A belt drives a robot's elbow; this is the wheel at the elbow's end. Distances y count along the elbow axis from the arm's mid-plane.

1. Torque: the elbow needs 3.9 N m, with a tenth in reserve. The 15-tooth motor pulley gives 0.81 N m in motion, and the teeth lose 5%.
2. Belt: round-tooth, 3 mm pitch, 9 wide, 2.4 thick, centred on y 44.7.
3. Elbow housing: face at y 34.5 with a recess 16.2 across and 2.2 deep, and four M3 threads on radius 20.
4. A 5 mm shaft passes through. At y 55 lies a shim, 5 × 10, against the bearing's inner ring.
5. Room: a fixed cover with a 70 mm hole ends at y 37.5; belt tensioners pass at y 52; idlers leave a radius of 50.
6. Dry room, 20 a year.

The ratio comes first: 3.9 × 1.1 / (0.81 × 0.95) = 5.58, so at least 84 teeth. I take 87, with a pitch radius of 41.5 mm, well inside the idlers. The belt then pulls with 3.9 / 0.0415 = 94 N.

No stock wheel has this tooth count together with this hub, and twenty a year pay for no tooling. Sintered PA12 forms the teeth directly. Each groove gets 0.12 mm of room at either flank and 0.2 at the root, so that the belt still seats on a slightly rough print.

The toothed face is 10 mm wide between 1.5 mm rims, from y 38.2 to 51.2, between cover and tensioners. A 52 mm hub passes through the cover's hole to the housing, where a 16 mm pilot centres it and four sunk screws hold it. A web 4.5 mm thick joins hub and toothed rim.

Outward the hub tapers to a 7.5 mm nose at y 55, which touches the shim only within the inner ring's width.

CAD program (CadQuery, mm):

```python
"""Elbow pulley."""

import math
import cadquery as cq

PLAY = 0.2  # a side, round a screw
LEAD_IN = 0.5
SLIP = 0.2  # on the diameter, where a bore locates on a shaft or pilot
GROOVE_PLAY, GROOVE_ROOT = 0.04, 0.2  # a sintered pulley's groove clears the belt's tooth by this share of the pitch on each side, and by so much at its root
SHIM = (5, 10, 0.5)  # DIN 988; the pack behind each pivot bearing is made up in tenths, from 0 to 1, to leave 0.1 of end play
GT3_PITCH, GT3_LAND, GT3_TOOTH = 3, 0.38, 1.14  # land and tooth are heights, the first counted from the cords
TOOTH_FOOT = 0.76  # of a belt's pitch
ELBOW_PULLEY_HUB, ELBOW_PULLEY_FACE = 6, 10
PULLEY_RIM = 1
PIVOT_BEARING = (5, 14, 5)  # 605
SPIGOT = 2
COLLAR_D = 7.5
CAP_Y = 60.5
PIVOT_Y = CAP_Y - PIVOT_BEARING[2]
SHIM_Y = PIVOT_Y - SHIM[2]
ELBOW_TEETH, J3_PULLEY_Y = 87, 32.7
ELBOW_BELT_Y = J3_PULLEY_Y + ELBOW_PULLEY_HUB + PULLEY_RIM + ELBOW_PULLEY_FACE / 2
ELBOW_FLAT = 34.5
ELBOW_SCREW_R = 20
ELBOW_PILOT = 16
SCREW_D, HEAD_D = 3, 5.5
SCREW_GRIP = 6.5


def polar(r, az):
    return r * math.cos(math.radians(az)), r * math.sin(math.radians(az))


def turned(*profile):
    """A profile of (r, y), revolved about y."""
    return cq.Workplane("XY").polyline(profile).close().revolve(360, (0, 0, 0), (0, 1, 0))


def pitch_radius(teeth):
    return teeth * GT3_PITCH / (2 * math.pi)


def grooved(teeth, y0, y1, play=GROOVE_PLAY):
    """The toothed part of a pulley, from y0 to y1: each groove is the belt's tooth, with room at its flanks and its root."""
    r, step = pitch_radius(teeth) - GT3_LAND, 360 / teeth
    half = math.degrees(math.asin((TOOTH_FOOT / 2 + play) * GT3_PITCH / r))
    outline = cq.Workplane("XZ", origin=(0, y0, 0)).moveTo(*polar(r, -half))
    for k in range(teeth):
        outline = (
            outline
            .threePointArc(polar(r - GT3_TOOTH - GROOVE_ROOT, step * k), polar(r, step * k + half))
            .threePointArc(polar(r, step * (k + 0.5)), polar(r, step * (k + 1) - half))
        )
    return outline.close().extrude(y0 - y1)


def make_elbow_pulley():
    rim = pitch_radius(ELBOW_TEETH) + 1.2
    low, high = ELBOW_BELT_Y - ELBOW_PULLEY_FACE / 2, ELBOW_BELT_Y + ELBOW_PULLEY_FACE / 2
    hub = turned(
        (0, ELBOW_FLAT - SPIGOT),
        (ELBOW_PILOT / 2 - LEAD_IN, ELBOW_FLAT - SPIGOT),
        (ELBOW_PILOT / 2, ELBOW_FLAT - SPIGOT + LEAD_IN),
        (ELBOW_PILOT / 2, ELBOW_FLAT),
        (ELBOW_SCREW_R + 6, ELBOW_FLAT),
        (ELBOW_SCREW_R + 6, low - 1.5),
        (rim, low - 1.5),
        (rim, low),
        (0, low),
    )
    collar = turned(
        (0, high),
        (rim, high),
        (rim, high + 1.5),
        (10, high + 1.5),
        (COLLAR_D / 2, SHIM_Y - 1.5),
        (COLLAR_D / 2, SHIM_Y),
        (0, SHIM_Y),
    )
    # a web between hub and rim
    recess = turned(
        (ELBOW_SCREW_R + 6, low + 3),
        (rim - 6, low + 3),
        (rim - 6, SHIM_Y),
        (ELBOW_SCREW_R + 6, SHIM_Y),
    )
    pulley = hub.union(grooved(ELBOW_TEETH, low, high)).union(collar).cut(recess)

    top = cq.Workplane("ZX", origin=(0, PIVOT_Y, 0))
    pulley = pulley.copyWorkplane(top).hole(PIVOT_BEARING[0] + SLIP)
    return (
        pulley.copyWorkplane(top)
        .polarArray(ELBOW_SCREW_R, 45, 360, 4)
        .cboreHole(SCREW_D + 2 * PLAY, HEAD_D + 0.6, PIVOT_Y - ELBOW_FLAT - SCREW_GRIP)
    )


result = make_elbow_pulley()
```
